- Seals the joint between a removable dust cartridge's filter and the fan duct of a robot vacuum.
- Fixed side: the duct's flat end, 156 x 22 mm, around an opening about 150 x 16.
- Moving side: the filter's flat flange, 163 x 22 mm. It arrives square to the face and rests 2.9 mm from it. While the latch clicks, it comes 0.8 mm closer.
- Suction inside: up to 3,500 Pa.
- Its own push on the cartridge at rest must stay under 5 N, since a small latch holds it and a hand slides it in.
- Fine dust; some thousand insertions. The seal stays on the duct when the cartridge leaves.
- 50,000 a year.

The push limit picks the material. The ring is 3.2 wide, 156 x 22 outside and 149.6 x 15.6 inside, which makes 1,085 mm². A soft polyurethane foam that gives 4 kPa at 30% squeeze then pushes with 1,085 × 0.004 = 4.3 N. A common sealing foam, several times stiffer, would exceed the 5 N.

At 4 mm thick, the foam is squeezed by 28% when the cartridge rests at 2.9. During the latch's overtravel it goes down to 2.1, about half, and still isn't solid. A 3 mm foam would be squeezed by only 0.1 at rest and would leak with the first small error.

The outline follows the duct's end, so it can be placed by eye. It is cut from self-adhesive sheet on a steel-rule die; the adhesive keeps it on the duct each time the cartridge is pulled out.

The model, in FreeCAD:

```python
"""Filter gasket, drawn lying flat: z = 0 is the face glued to the duct, y is the height above the floor that the robot stands on."""

import FreeCAD as App
import Part
from FreeCAD import Vector

FILTER_X = 76.0
FILTER_Z = (37.0, 55.0)
FILTER_WALL = 1.2
GASKET_T, GASKET_W = 4.0, 3.2  # thickness and width; squeezed to 2.9, the ring pushes the cartridge back against its latch with 4.3 N


def rect(x0, x1, y0, y1, corner):
    centres = [
        Vector(x1 - corner, y1 - corner, 0),
        Vector(x0 + corner, y1 - corner, 0),
        Vector(x0 + corner, y0 + corner, 0),
        Vector(x1 - corner, y0 + corner, 0),
    ]
    sides = [
        Part.makeLine(Vector(x1 - corner, y1, 0), Vector(x0 + corner, y1, 0)),
        Part.makeLine(Vector(x0, y1 - corner, 0), Vector(x0, y0 + corner, 0)),
        Part.makeLine(Vector(x0 + corner, y0, 0), Vector(x1 - corner, y0, 0)),
        Part.makeLine(Vector(x1, y0 + corner, 0), Vector(x1, y1 - corner, 0)),
    ]
    edges = []
    for i in range(4):
        edges.append(Part.makeCircle(corner, centres[i], Vector(0, 0, 1), 90 * i, 90 * (i + 1)))
        edges.append(sides[i])
    return Part.Face(Part.Wire(edges))


def filter_outline(grown=0.0):
    return rect(-FILTER_X - grown, FILTER_X + grown, FILTER_Z[0] - grown, FILTER_Z[1] + grown, max(2 + grown, 0.5))


outer = filter_outline(GASKET_W - FILTER_WALL).extrude(Vector(0, 0, GASKET_T))
inner = filter_outline(-FILTER_WALL).extrude(Vector(0, 0, GASKET_T))
gasket = outer.cut(inner)

result = gasket
Part.show(result)
```
